- Folding handle to lift a robot vacuum's dust bin straight out of its well. Full, bin and dirt weigh 0.4 kg; allow 12 N for a jerk.
- Datum: middle of the pivot axis; y along the axis, z up, x to the rear.
- Two posts on the bin's lid have inner faces at y = ±36.3. Each has a 2.2 mm bore in which a 2 mm steel pin turns; the pin ends 5.7 mm inside the post's inner face. It is 10 mm long, and its inner half is knurled to grip in the handle.
- It folds flat to the front or to the rear, and must lie steady both ways.
- Top of the bin's lid: z = -2.3. The robot's own lid closes over it at z = 2.4.
- Free length on the lid: 36 mm either way.
- At least two fingers must fit through it.
- Dry dust, daily use.
- 200,000 a year.

There are only 4.7 mm between the two lids, so the handle is a flat bail, 3.2 mm thick, moulded in ABS and parted in its mid-plane.

It is 72 mm wide, which leaves 0.3 mm to each post, and reaches 30 mm from the pivot. The opening is 62 x 24 mm, enough for two or three fingers. The grip is 6 mm deep in the direction of the lift. A jerk of 12 N in mid-span gives at most 12 x 67 / 4 = 200 N mm, or about 10 MPa, which is easy for ABS.

The pins are pressed into the handle and turn in the posts, so its bores are 1.95 mm for the 2 mm pin and 5 mm long. Round eyes of 4.4 mm thicken the legs there and still fit under the lid.

Two small feet on each face stand 0.7 mm proud. The grip lies on them whichever way it is folded, with a gap for a fingernail beneath.

The model, in CadQuery:

```python
"""Bin handle."""

import cadquery as cq

SIDES = (-1, 1)  # left, right
BIN_LID_Z = (66.7, 68.3)
HANDLE_Y = 36
HANDLE_Z = 70.6
HANDLE_BORE = 1.95

bail = (
    cq.Workplane("XY")
    .moveTo(0, HANDLE_Y)
    .lineTo(-30 + 16, HANDLE_Y)
    .tangentArcPoint((-30, HANDLE_Y - 16), relative=False)
    .lineTo(-30, -HANDLE_Y + 16)
    .tangentArcPoint((-30 + 16, -HANDLE_Y), relative=False)
    .lineTo(0, -HANDLE_Y)
    .lineTo(0, -HANDLE_Y + 5)
    .lineTo(-24 + 11, -HANDLE_Y + 5)
    .tangentArcPoint((-24, -HANDLE_Y + 5 + 11), relative=False)
    .lineTo(-24, HANDLE_Y - 5 - 11)
    .tangentArcPoint((-24 + 11, HANDLE_Y - 5), relative=False)
    .lineTo(0, HANDLE_Y - 5)
    .close()
    .extrude(1.6, taper=3)
)
feet = (  # feet on which it lies
    cq.Workplane("XY", origin=(0, 0, 1.6))
    .pushPoints([(-27, -16), (-27, 16)])
    .circle(3 / 2)
    .extrude(HANDLE_Z - BIN_LID_Z[1] - 1.6, taper=10)
)
half = bail.union(feet)
handle = half.union(half.rotate((0, 0, 0), (1, 0, 0), 180))

# the bail ends at the outside of the pivot sleeves
handle = handle.cut(cq.Workplane("XZ").circle(4.4 / 2).extrude(HANDLE_Y + 1, both=True))
for s in SIDES:
    # the seam of the sleeve lies within its joint with the bail
    sleeve = (
        cq.Workplane(cq.Plane(origin=(0, s * HANDLE_Y, 0), xDir=(-1, 0, 0), normal=(0, -1, 0)))
        .circle(4.4 / 2)
        .circle(HANDLE_BORE / 2)
        .extrude(5 * s)
    )
    handle = handle.union(sleeve, clean=False)

result = handle
```
